Play between a slide's carriage and its track is taken out by shifting one row of rollers sideways. Each of these rollers needs an adjustable axle. Heights in mm, from the seat under the carriage plate.

- Plate: 8 mm bore up to 7.5, then 11 mm wide up to the top face at 10. Nothing may stand above that face.
- Adjusted from above with a key; shift about 0.4 each way.
- An M4 set screw from the side, at height 4, locks it. It must stay adjustable after years of this.
- Roller: ring 5 bore, 8 wide, 7.6 across, upper face at −1.5; held by an M5 nut 2.5 high.
- Roller load 73 N sideways, with 51 N vertical acting 7.7 from its axis.
- Fixed parts pass below at −18.
- Indoors; 9,000 a year.

Turning the axle must move the roller, so the pin stands 0.5 mm off the journal's axis. That covers the 0.4 mm asked for. Journal, collar and pin are one piece, turned from free-cutting steel, with the pin cut in an eccentric collet; zinc plating protects it.

The journal is 7.98 mm, free to turn in its 8 mm bore, and ends 0.5 mm below the top face. A set screw raises a burr where it bites. It therefore bears in a waist 7 mm across and 4.2 mm wide, where the burr cannot jam the bore. A hexagon socket, 3 mm deep, takes the key.

The 11 mm collar, 1.5 mm thick, seats the roller's ring. The 5 mm pin is 12 long, threaded M5 over its last 5 mm, so the thread starts just inside the ring and the nut clamps it. At the collar the pin sees at most 73 × 4 + 51 × 7.7 = 685 N mm, or 56 N/mm².

CAD program (build123d, mm):

```python
"""Eccentric axle. Origin: on the journal's axis, where the collar seats in the carriage."""

import math
from build123d import *

ROLLER_BORE = 5
THROW, JOURNAL_D, JOURNAL_PLAY, JOURNAL_L, AXLE_COLLAR_D, AXLE_COLLAR_T = 0.5, 8, 0.02, 9.5, 11, 1.5
AXLE_PIN_L = 12
AXLE_CHAMFER = 0.4
AXLE_TIP = 0.6
AXLE_KEY, AXLE_KEY_DEEP, AXLE_PILOT_D, AXLE_PILOT_DEEP = 4.08, 3, 4, 3.5
AXLE_LOCK_Z = 4
AXLE_WAIST_D = 7
AXLE_WAIST_W = 4.2
HANGING = (Align.CENTER, Align.CENTER, Align.MAX)


def slope(degrees):
    return math.tan(math.radians(degrees))


def socket(across, top, deep):
    with BuildPart() as key:
        with BuildSketch(Plane.XY.offset(top)):
            RegularPolygon(across / 2, 6, major_radius=False)
        extrude(amount=-deep)
    return key.part


radius, waist = (JOURNAL_D - JOURNAL_PLAY) / 2, AXLE_WAIST_D / 2
pilot, pilot_end = AXLE_PILOT_D / 2, JOURNAL_L - AXLE_PILOT_DEEP
with BuildPart() as axle:
    with BuildSketch(Plane.XZ):
        Polygon((0, -AXLE_COLLAR_T), (AXLE_COLLAR_D / 2, -AXLE_COLLAR_T), (AXLE_COLLAR_D / 2, 0), (radius, 0),
                (radius, JOURNAL_L - AXLE_CHAMFER), (radius - AXLE_CHAMFER, JOURNAL_L),
                (pilot, JOURNAL_L), (pilot, pilot_end), (0, pilot_end - pilot * slope(20)), align=None)
        with Locations((waist, AXLE_LOCK_Z)):
            Rectangle(radius, AXLE_WAIST_W, align=(Align.MIN, Align.CENTER), mode=Mode.SUBTRACT)
    revolve(axis=Axis.Z)
    # Pin for the roller, threaded at its end
    with Locations((THROW, 0, -AXLE_COLLAR_T)):
        Cylinder(ROLLER_BORE / 2, AXLE_PIN_L, align=HANGING)
    chamfer(axle.edges().sort_by(Axis.Z)[0], AXLE_TIP)
    add(socket(AXLE_KEY, JOURNAL_L, AXLE_KEY_DEEP), mode=Mode.SUBTRACT)  # for the setting key

result = axle.part
```
